This is the hinge of a feeler lever on a levelling valve, under the top of a lab table that floats on air.
- Two fixed ears of 3 mm sheet stand 26 mm apart inside, 32 mm over their outer faces. They are bent and powder coated, so that width varies a little. Each has a 5 mm hole.
- The lever is a channel 25 mm wide with 2 mm sides, also with 5 mm holes. It swings between the ears by about 8 degrees in all.
- The valve's plunger pushes the lever up with 24 N and the table top pushes it down with 5 N, so the hinge holds 19 N, always in the same direction.
- A beam stands 11 mm outside one ear. The other side is open, and the part goes in from there.
- It must not work its way out, and must come out for service with hand tools.
- Dry indoor air at 10 to 40 °C. We build 450 valves a year with one hinge each.

The load is small: each lever side puts 9.5 N on the pin about 3 mm from the middle of an ear, so it bends with 9.5 x 3 / 11.7 = 2.4 MPa. Fit and removal decide the shape.

The shank is 4.92 mm in diameter and turns easily in 5 mm holes. The play does no harm, because the load always presses the lever to the same side. But it is only 0.08 mm, and the lever is coated like the ears: 0.06 mm of powder on the wall of a hole would leave 4.88 mm, and the pin would not go in. So the holes in both must be plugged for coating, or reamed to 5 mm after it.

An 8 mm head stops the pin at the open side. At the other end a groove, 4 mm in diameter and 0.75 mm wide, takes a standard 0.7 mm E-clip, which pliers can remove. The groove starts 32.8 mm from the head. That is 0.8 mm more than the width over the ears, so the clip still goes on over their coating. The pin ends 1.5 mm beyond the groove, about 8 mm short of the beam, with a 0.5 mm chamfer to find the holes.

Stainless 303 turns well and needs no coating that would take up the play.

The part in FreeCAD (millimetres):

```python
"""Pivot pin."""

import FreeCAD as App
import Part
from FreeCAD import Vector

BREAK = 0.5
SHELF_T = 3
EAR_GAP = 26
PIN_D = 4.92
PIN_HEAD_D = 8
PIN_HEAD_H = 2
PIN_GROOVE_D = 4
PIN_GROOVE_W = 0.75
PIN_END = 1.5
PIN_GRIP = EAR_GAP + 2 * SHELF_T + 0.8


def boss(d, z0, z1):
    """A cylinder on the z axis, between two heights."""
    return Part.makeCylinder(d / 2, abs(z1 - z0), Vector(0, 0, min(z0, z1)))


def rim(part, d, z):
    """The round edge of that diameter and height about the z axis."""
    return [
        e
        for e in part.Edges
        if isinstance(e.Curve, Part.Circle)
        and abs(2 * e.Curve.Radius - d) + (e.Curve.Center - Vector(0, 0, z)).Length < 0.01
    ]


pin = boss(PIN_HEAD_D, 0, PIN_HEAD_H).multiFuse([
    boss(PIN_D, 0, -PIN_GRIP),
    boss(PIN_GROOVE_D, -PIN_GRIP, -PIN_GRIP - PIN_GROOVE_W),
    boss(PIN_D, -PIN_GRIP - PIN_GROOVE_W, -PIN_GRIP - PIN_GROOVE_W - PIN_END),
]).removeSplitter()
pin = pin.makeChamfer(BREAK, rim(pin, PIN_D, -PIN_GRIP - PIN_GROOVE_W - PIN_END))

result = pin
Part.show(result)
```
